This part closes a waste grab's oil tank and carries its whole power unit, nearly 300 kg, through landings and tilts; 40 are made a year. It lies in a drum of 840 mm bore on a sealed ring with twelve M12 threads on a 780 mm circle, the first 15° from the x axis. From its centre, a 258 mm bell housing hangs through it, held with the motor by four M16 on a 300 mm circle, the first at 45°; a valve block sits on four M10 at x ±52, y −199 and −300, with a feed union, 42 mm over its nut's corners, passing down at (0, −228). A return filter 78 mm across enters at 295 mm radius and 15°, with two M8 132 mm apart on a 45° line, and a G3/4 breather, a G1/2 dipstick and a G1/2 level switch stand at 300 mm and 210°, 320 mm and 150°, and 215 mm and 345°. Welded to its top are four 30 mm posts for the oil distributors, at 215 mm and 30°, 150°, 210° and 330°, and the terminal box's stand, whose foot of 220 × 10 mm lies across the y axis from y 188 to 198.

The lid is a machine base as much as a cover, so it is one 30 mm S355 plate, 824 mm across, which leaves 8 mm all round in the drum. Plasma cutting gives the disc and its large openings. Holes and threads are drilled after any welding to the plate, so that welding does not shift them.

Threads for motor, valve block and filter are blind, 19 mm deep with 3.5 mm of run-out. That leaves 7.5 mm of plate below, or 3.3 mm under the drill's point at the M16, and no oil can creep up a screw.

The cut openings have room for a rough edge: 262 mm for the bell housing and 82 mm for the filter. The feed hole is 48 mm, so the valve block can be lowered with its union already tightened. Twelve 13.5 mm holes take the M12 screws, and the breather, dipstick and level switch screw into through threads.

The model, in CadQuery:

```python
"""Lid."""

from math import cos, radians, sin
import cadquery as cq

COARSE_PLAY = 2
CLEAR = {6: 6.6, 8: 9, 10: 11, 12: 13.5, 16: 17.5, 20: 22}
COARSE = {6: 1, 8: 1.25, 10: 1.5, 12: 1.75, 16: 2, 20: 2.5}
G12 = (20.955, 1.814)
G34 = (26.441, 1.814)
LID_T = 30
LID_R = 412
LID_BOLT_R = 390
LID_BOLTS = 12
LID_TAP = 19
TAP_RUNOUT = 3.5
MOTOR_BOLT_R = 150
BELL_D = 258
VALVE_Y = -245
VALVE_PORTS = {"P": (0, 16.7), "A": (-10.3, 1.6), "B": (10.3, 1.6), "T": (23.8, -9.5)}  # ISO 4401-05, seen on the block; the oil returns by its second tank port, T1
BLOCK_SCREWS = [(x, y) for x in (-52, 52) for y in (46, -55)]
PRESSURE_HOLE = 48
FILTER_ON, BREATHER_ON, DIPSTICK_ON, LEVEL_ON = (295, 15), (300, 210), (320, 150), (215, 345)  # radius and angle on the lid
FILTER_D = 78
FILTER_SCREWS = 132
FILTER_EARS = 45


def polar(r, angle, about=(0, 0)):
    return about[0] + r * cos(radians(angle)), about[1] + r * sin(radians(angle))


LID_HOLES = [polar(LID_BOLT_R, (k + 0.5) * 360 / LID_BOLTS) for k in range(LID_BOLTS)]
MOTOR_HOLES = [polar(MOTOR_BOLT_R, 45 + 90 * k) for k in range(4)]
FILTER_AT = polar(*FILTER_ON)
FILTER_HOLES = [polar(way * FILTER_SCREWS / 2, FILTER_EARS, FILTER_AT) for way in (-1, 1)]
LID_THREADS = {16: MOTOR_HOLES, 10: [(x, VALVE_Y + y) for x, y in BLOCK_SCREWS], 8: FILTER_HOLES}
LID_PORTS = [(polar(*BREATHER_ON), G34), (polar(*DIPSTICK_ON), G12), (polar(*LEVEL_ON), G12)]
INLET_Y = VALVE_Y + VALVE_PORTS["P"][1]


def blind_threads(body, d, places, depth):
    drill = round(d - COARSE[d] + 0.01, 1)
    return (
        body.pushPoints(places).hole(d, depth)
        .pushPoints(places).hole(drill, depth + TAP_RUNOUT)
    )


part = (
    cq.Workplane("XY")
    .circle(LID_R)
    .circle(BELL_D / 2 + COARSE_PLAY)
    .extrude(-LID_T)
    .pushPoints(LID_HOLES).hole(CLEAR[12])
    .pushPoints([(0, INLET_Y)]).hole(PRESSURE_HOLE)
    .pushPoints([FILTER_AT]).hole(FILTER_D + 2 * COARSE_PLAY)
)
for at, thread in LID_PORTS:
    part = part.pushPoints([at]).hole(thread[0])
for d, places in LID_THREADS.items():
    part = blind_threads(part, d, places, LID_TAP)

result = part
```
